A robot's wrist swings between two fork cheeks. One side is driven; this part supports the other and lets three leads of up to 3 mm through on the axis. Heights run outward from the wrist's middle.

The cheek has a Ø48 bore from 29 to 40, and M3 threads at radius 29, at 60°, 120°, 240° and 300°. A cover screw enters the cheek at (28, 0). The wrist's face is at 28; a bearing 20x32x7 sits in it at 21 to 28. The driven side alone fixes the wrist sideways. The leads need a rubber sleeve for a Ø15 bore.

The wrist's end stop is a groove, 5 wide and 4 deep, at radius 21. A Ø4x12 pin held here at (−21, 0) must reach 3 into it and stand 33 N m. Leads bend away above 45. 120 a year.

The stop pin settles the material. 33 N m at 21 mm is 1.57 kN, acting 2.5 mm outside the pin's hole. Over 8 mm of grip the pressure at the hole's edge reaches about 290 MPa, more than the yield of 6061. I turn the stub from 42CrMo4 instead.

A Ø66 flange, 5 thick, lies on the cheek under four sunk M3 screws, and a Ø47.96 spigot centres it in the bore. From there a Ø19.98 journal reaches into the bearing. It has no shoulder: the inner ring is bonded wherever it comes to rest, so the stub never pushes the wrist against the driven side.

The Ø15 bore leaves a 2.5 mm wall in the journal. Outward it opens as a cone to Ø34, so the leads can turn away without crossing a sharp edge. The flange also has a clearance hole for the cover screw.

The model, in FreeCAD:

```python
"""Idle stub."""

import math

import FreeCAD as App
import Part
from FreeCAD import Vector

PLAY = 0.04
DOWEL_GRIP = 0.02
CLEAR = {2: 2.4, 2.5: 2.9, 3: 3.4, 4: 4.5, 5: 5.5, 6: 6.6, 10: 11}
FORK_HALF = 40
FORK_GAP = 29
TIP_SCREW_R = 28  # the cover screw, from the wrist's axis
CHEEK_BORE, CHEEK_FLANGE, CHEEK_FLANGE_THICK, CHEEK_SCREW_R, J5_PIN_R = 48, 66, 5, 29, 21
WRIST_HALF = 28
BEARING_WIDTH = 7


def polar(r, angle):
    return r * math.cos(math.radians(angle)), r * math.sin(math.radians(angle))


def outline(points):
    """A face in the XZ plane through corners (radius, height) or (radius, height, chamfer)."""
    corners = []
    for before, (r, z, *size), after in zip(points[-1:] + points[:-1], points, points[1:] + points[:1]):
        here = Vector(r, 0, z)
        if size:
            a = (Vector(before[0], 0, before[1]) - here).normalize()
            b = (Vector(after[0], 0, after[1]) - here).normalize()
            corners += [here + a * size[0], here + b * size[0]]
        else:
            corners.append(here)
    return Part.Face(Part.makePolygon(corners + corners[:1]))


def spin(points):
    """Revolves a half section of (radius, height) about the Z axis."""
    return outline(points).revolve(Vector(0, 0, 0), Vector(0, 0, 1), 360)


CHEEK_ANGLES = (60, 120, 240, 300)

J5_OUTSIDE = FORK_HALF + CHEEK_FLANGE_THICK
stub = spin([
    (17, J5_OUTSIDE, 0.5),
    (CHEEK_FLANGE / 2, J5_OUTSIDE, 0.4),
    (CHEEK_FLANGE / 2, FORK_HALF, 0.3),
    ((CHEEK_BORE - PLAY) / 2, FORK_HALF),
    ((CHEEK_BORE - PLAY) / 2, FORK_GAP, 0.5),
    (10 - PLAY / 4, FORK_GAP),
    (10 - PLAY / 4, WRIST_HALF - BEARING_WIDTH, 0.5),
    (7.5, WRIST_HALF - BEARING_WIDTH, 0.5),
    (7.5, FORK_GAP + 4),
])

# cheek screws, with counterbores 6 wide and 3 deep
tools = []
for angle in CHEEK_ANGLES:
    x, y = polar(CHEEK_SCREW_R, angle)
    tools.append(Part.makeCylinder(CLEAR[3] / 2, CHEEK_FLANGE_THICK + 2, Vector(x, y, FORK_HALF - 1)))
    tools.append(Part.makeCylinder(6 / 2, 3 + 1, Vector(x, y, J5_OUTSIDE - 3)))

# cover screw
tools.append(Part.makeCylinder(CLEAR[3] / 2, CHEEK_FLANGE_THICK + 2, Vector(TIP_SCREW_R, 0, FORK_HALF - 1)))

# stop pin: reamed 8.5 deep from below, drilled 1 deeper
ream = (4 - DOWEL_GRIP) / 2
core = (4 - 0.2) / 2
pin_hole = spin([
    (0, FORK_GAP - 1),
    (ream, FORK_GAP - 1),
    (ream, FORK_GAP + 8.5),
    (core, FORK_GAP + 8.5),
    (core, FORK_GAP + 9.5),
    (0, FORK_GAP + 9.5 + core * math.tan(math.radians(20))),
])
tools.append(pin_hole.translated(Vector(-J5_PIN_R, 0, 0)))

for tool in tools:
    stub = stub.cut(tool)

result = stub.removeSplitter()
Part.show(result)
```
